The lowest rigid piece of an exoskeleton's right leg joins a telescoping shank to a flexible ankle link behind the heel. Take the middle of that link, level with its top face, as origin. A channel guides a section of 50 × 20 mm and is 116 mm deep. Its mouth, at its lowest, lies about 83 mm forward, 76 outboard and 66 up, and travels 70 mm from there, up and forward at 17° from upright, in 10 mm steps. A latch tooth, 6 mm wide and 4.5 thick, enters the rear edge 8 mm inside the mouth, leaning 27°. A 3 mm stop pin, 38 mm inside and 17.5 behind the middle, reaches 2 mm into the wearer's side. The link is turned 6° toe-out. It ends in a plug 28 mm wide, 4 thick and 14 high, 2 mm forward of the origin, with two 3 mm cross holes 18 mm apart and 6 up; it must be replaceable. Its 2 mm rope, with an end stop 6 mm across, passes upward 4.5 mm behind the origin, and two thin sensor leads pass through the plug's middle. The link pulls with up to 150 N. Make 50 a year.

The piece has to run straight in the channel, then sweep back and inward round the heel, hollow all the way for the leads. Sintered PA12 makes that in one piece.

The straight part is 49.7 × 19.7 mm, a little under the channel's section. Below it the tube bends rearward on a 47 mm radius and then curves in over the ankle link. Walls are 3.7 mm, but the rear one is 10 mm, because eight slanted notches and the stop groove are cut there. With the mouth at its highest, the pull of 150 N acts 80 mm to the side of it and 104 mm behind. Together that makes about 7 MPa in the plain tube.

Over the link stands a boss with a pocket of 28.2 × 4.4 mm for the plug. Two M3 screws cross it as pins into inserts behind, so a worn link comes out with a 2 mm hex key. A keyhole through the pocket's floor passes the rope's end stop and then holds the rope to one side of the leads. The leads run through the link itself, so they have to be unplugged at the knee and drawn down out of it before a link is changed.

The part in FreeCAD (millimetres):

```python
"""Right lower shank, mirrored from the left one.

The origin is at the knee: x runs forward, y up the straight part and z outboard. The middle of the ankle link, level with its top face, lies at (-61.5, -352.3, -46.1).
The ankle spring is the flexible ankle link, and its core is the rope.
"""

import math
import FreeCAD as App
import Part
from FreeCAD import Vector

HIP = (-2, -158, 881)  # a point on the left hip's axis
THIGH = 394
HIP_POSE, KNEE_POSE = 4.5, 21.5  # flexion of the links as they stand
THIGH_SPLAY, SHANK_SPLAY = -2.5, 6  # side hinges, inward
ANKLE = (126, -110)
FOOT_YAW = 6
SIDE_PIN = 71.5
MID_W = 23
SLIDER_T = 20
EDGE_R = 4
SHANK_HALF = 25
SHANK_MOUTH = -200
SHANK_INSERT = 54
SHANK_SLIDE = (-60, 10)
NOTCH_PITCH, NOTCH, TOOTH_U = 10, (5.4, 7, 4.6), 8
NOTCH_SLANT = 27  # the flanks stand square to the latch's pivot, so that no load lifts it
STOP_INSET = 7.5
SPRING_Z = (90, 174)
SPRING_T = 4
PLUG, PLUG_Y, SOCKET_T = (28, SPRING_T, 14), -2, 19  # width, thickness and height of the spring's two plugs
PLUG_SCREWS = [[(z, x) for x in (-9, 9)] for z in (SPRING_Z[0] - 6, SPRING_Z[1] + 6)]
CORE_Y = 4.5
CORE_HOLE = 3.3
CORE_STOP = (6, 5)
CLEAR = {2.5: 2.9, 3: 3.4, 4: 4.5, 5: 5.5, 6: 6.6}
X, Y, Z = Vector(1, 0, 0), Vector(0, 1, 0), Vector(0, 0, 1)
ALONG_X = App.Placement(Vector(), App.Rotation(Y, Z, X, "ZXY"))  # sketch in y, z
ALONG_Y = App.Placement(Vector(), App.Rotation(Z, X, Y, "ZXY"))  # sketch in z, x


def pos(x, y, z=0):
    return App.Placement(Vector(x, y, z), App.Rotation())


def rot(axis, angle):
    return App.Placement(Vector(), App.Rotation(axis, angle))


def plane(at, x_dir, z_dir):
    x, z = Vector(*x_dir), Vector(*z_dir)
    return App.Placement(Vector(*at), App.Rotation(x, z.cross(x), z, "ZXY"))


def placed(shape, place):
    return shape.transformed(place.toMatrix())


def polar(r, angle, about=(0, 0)):
    return (about[0] + r * math.cos(math.radians(angle)), about[1] + r * math.sin(math.radians(angle)))


def outline(*corners):
    """A polygon; a third number rounds that corner."""
    points, runs = [Vector(c[0], c[1], 0) for c in corners], []
    for k, corner in enumerate(corners):
        p = points[k]
        a = (points[k - 1] - p).normalize()
        b = (points[(k + 1) % len(points)] - p).normalize()
        r, half = corner[2] if len(corner) > 2 else 0, math.acos(max(-1, min(1, a.dot(b)))) / 2
        if r:
            middle = (a + b).normalize()
            runs.append([p + a * (r / math.tan(half)), p + middle * (r / math.sin(half) - r), p + b * (r / math.tan(half))])
        else:
            runs.append([p])
    edges = []
    for before, run in zip(runs[-1:] + runs, runs):
        if (before[-1] - run[0]).Length > 1e-6:
            edges.append(Part.LineSegment(before[-1], run[0]).toShape())
        if len(run) > 1:
            edges.append(Part.Arc(*run).toShape())
    return Part.Face(Part.Wire(edges))


def oblong(x0, x1, y0, y1, r=0):
    return outline((x0, y0, r), (x1, y0, r), (x1, y1, r), (x0, y1, r))


def disc(d, at=(0, 0)):
    return Part.Face(Part.Wire([Part.Circle(Vector(at[0], at[1], 0), Z, d / 2).toShape()]))


def slot(a, b, d):
    a, b = Vector(a[0], a[1], 0), Vector(b[0], b[1], 0)
    along = (b - a).normalize() * (d / 2)
    side = Z.cross(along)
    return Part.Face(Part.Wire([
        Part.LineSegment(a - side, b - side).toShape(),
        Part.Arc(b - side, b + along, b + side).toShape(),
        Part.LineSegment(b + side, a + side).toShape(),
        Part.Arc(a + side, a - along, a - side).toShape(),
    ]))


def pad(sketch, z0, z1, on=App.Placement()):
    """Extrudes a sketch between two levels."""
    return placed(sketch.extrude(Vector(0, 0, z1 - z0)), on * pos(0, 0, z0))


def pocket(part, sketches, z0, z1, on=App.Placement()):
    for sketch in sketches:
        part = part.cut(pad(sketch, z0, z1, on))
    return part


def holes(part, points, d, z0, z1, on=App.Placement()):
    return pocket(part, [disc(d, p) for p in points], z0, z1, on)


def sunk(part, points, d, face, way, depth, on=App.Placement()):
    """Countersunk holes for ISO 10642 screws, from the level face in the direction way."""
    rim = 1.12 * d + 0.05
    r = CLEAR[d] / 2
    head = Part.makeCone(rim, r, rim - r, Vector(0, 0, face), Z * way)
    shaft = Part.makeCylinder(r, depth - (rim - r), Vector(0, 0, face + way * (rim - r)), Z * way)
    tool = head.fuse(shaft)
    for p in points:
        part = part.cut(placed(tool, on * pos(*p)))
    return part


def lofted(faces, ruled=False):
    return Part.makeLoft([f.OuterWire for f in faces], True, ruled, False, 8)


def hinged(angle):
    """The turn of a link about its side hinge."""
    return pos(0, -SIDE_PIN, MID_W) * rot(X, angle) * pos(0, SIDE_PIN, -MID_W)


UPRIGHT = plane(HIP, (1, 0, 0), (0, -1, 0))
HIP_LINK = UPRIGHT * rot(Z, -HIP_POSE)
KNEE_POD = HIP_LINK * hinged(THIGH_SPLAY) * pos(0, -THIGH, 0)
KNEE_LINK = KNEE_POD * rot(Z, KNEE_POSE)
SHANK = KNEE_LINK * hinged(SHANK_SPLAY)
FOOT = pos(*ANKLE) * rot(Z, FOOT_YAW - 90)


def notch_places(mouth, way, travel):
    return [mouth + way * (TOOTH_U + u) for u in range(travel[0], travel[1] + 1, NOTCH_PITCH)]


def notch_row(part, half, mouth, way, travel):
    """The latch's notches in a shallow groove on the rear edge."""
    row = notch_places(mouth, way, travel)
    part = pocket(part, [oblong(min(row) - 4, max(row) + 4, MID_W - 4.5, MID_W + 4.5, 1.6)], half - 0.5, half + 1, ALONG_X)
    for s in row:
        notch = oblong(-NOTCH[1] / 2, NOTCH[1] / 2, -NOTCH[0] / 2, NOTCH[0] / 2, 1.1)
        part = pocket(part, [notch], -NOTCH[2], 3, plane((half, s, MID_W), (0, 0, 1), (*polar(1, -way * NOTCH_SLANT), 0)))
    return part


def stop_groove(part, half, mouth, way, travel, stop_u):
    """The groove in which the sleeve's pin ends the travel."""
    ends = [(half - STOP_INSET, mouth + way * (stop_u + u + math.copysign(0.2, -u))) for u in travel]
    return pocket(part, [slot(*ends, 3.4)], MID_W - SLIDER_T / 2, MID_W - SLIDER_T / 2 + 2.5)


SHANK_STOP_U = 38
ELBOW_S, ELBOW_R, SHANK_BOSS = -262, 47, -13
BOSS = [(0, -21, 21, -13, 12.6), (9, -21.8, 21.3, -13.8, 13.4), (18, -22.2, 21, -14.2, 13.6), (40, -17, 14, -12, 11)]  # height over the ankle spring, and the sides
ELBOW = [((104, -174, 207), 25, 24, 22), ((119, -158, 208), 58, 24, 25), ((125, -138, 210), 82, 23.5, 27), ((126.5, -118, 210), 94, 22.5, 27)]  # middle, heading, half height, thickness
ELBOW_END = [((125.5, -106, 209.5), 96, 22, 27), ((124.5, -97, 207), 96, 19.5, 27), ((124, -91.5, 202.5), 96, 15, 25), ((123.7, -88.5, 196), 96, 8.5, 20)]


def shank_tube(wall, rows):
    def section(half, t):
        return oblong(-half + wall, half - wall * 2.7, -t / 2 + wall, t / 2 - wall, max(EDGE_R + 0.5 - wall, 2))

    def turn(a):
        return pos(ELBOW_R, ELBOW_S, MID_W) * rot(Z, a) * pos(-ELBOW_R, 0, 0) * rot(X, 90)

    faces = [placed(section(SHANK_HALF - 0.15, SLIDER_T - 0.3), turn(a) * pos(0, -drift, 0)) for a, drift in ((0, 0), (12, 0), (30, 0), (48, 0.5), (66, 2))]
    faces += [placed(section(half, t), SHANK.inverse() * plane(at, (0, 0, 1), (*polar(1, heading), 0))) for at, heading, half, t in rows]
    straight = faces[0].extrude(Vector(0, SHANK_MOUTH + SHANK_INSERT - ELBOW_S + wall, 0))
    return lofted(faces, ruled=wall > 0).fuse(straight).removeSplitter()


def spring_socket(part, on, level, way, face, screws):
    """Takes a plug of the ankle spring. Two screws cross it as pins, into inserts behind it. The core's stop passes the leads' bore, and its wire moves over in a keyhole."""
    (width, thickness, height), across = PLUG, on * ALONG_Y
    behind = PLUG_Y + thickness / 2 + 0.2
    part = pocket(part, [oblong(-width / 2 - 0.1, width / 2 + 0.1, PLUG_Y - thickness / 2 - 0.2, behind)], level, level + way * (height + 0.2), on)
    part = pocket(part, [disc(CORE_STOP[0] + 0.5, (0, PLUG_Y)), slot((0, PLUG_Y), (0, CORE_Y), CORE_HOLE)], level, level + way * SOCKET_T, on)
    part = sunk(part, screws, 3, face, 1, 3, across)
    part = holes(part, screws, 6.9, face - 4, face, across)
    part = holes(part, screws, 4.2, face, PLUG_Y, across)
    return holes(part, screws, 4, PLUG_Y, behind + 9.5, across)


def make_left_lower_shank():
    foot, top = SHANK.inverse() * FOOT, SPRING_Z[1]
    part = shank_tube(0, ELBOW + ELBOW_END)
    boss = lofted([placed(oblong(*sides, 4.5), foot * pos(0, 0, top + z)) for z, *sides in BOSS])
    part = part.fuse(boss).removeSplitter()
    part = part.cut(shank_tube(3.7, ELBOW))  # cable way
    part = pocket(part, [oblong(-8, 10, -6, 8.5, 2)], top + SOCKET_T, top + 40, foot)
    part = spring_socket(part, foot, top, 1, SHANK_BOSS, PLUG_SCREWS[1])
    part = notch_row(part, SHANK_HALF, SHANK_MOUTH, 1, SHANK_SLIDE)
    part = stop_groove(part, SHANK_HALF, SHANK_MOUTH, 1, SHANK_SLIDE, SHANK_STOP_U)
    return part.removeSplitter()


def make_right_lower_shank():
    return make_left_lower_shank().mirror(Vector(0, 0, 0), X)


result = make_right_lower_shank()
Part.show(result)
```
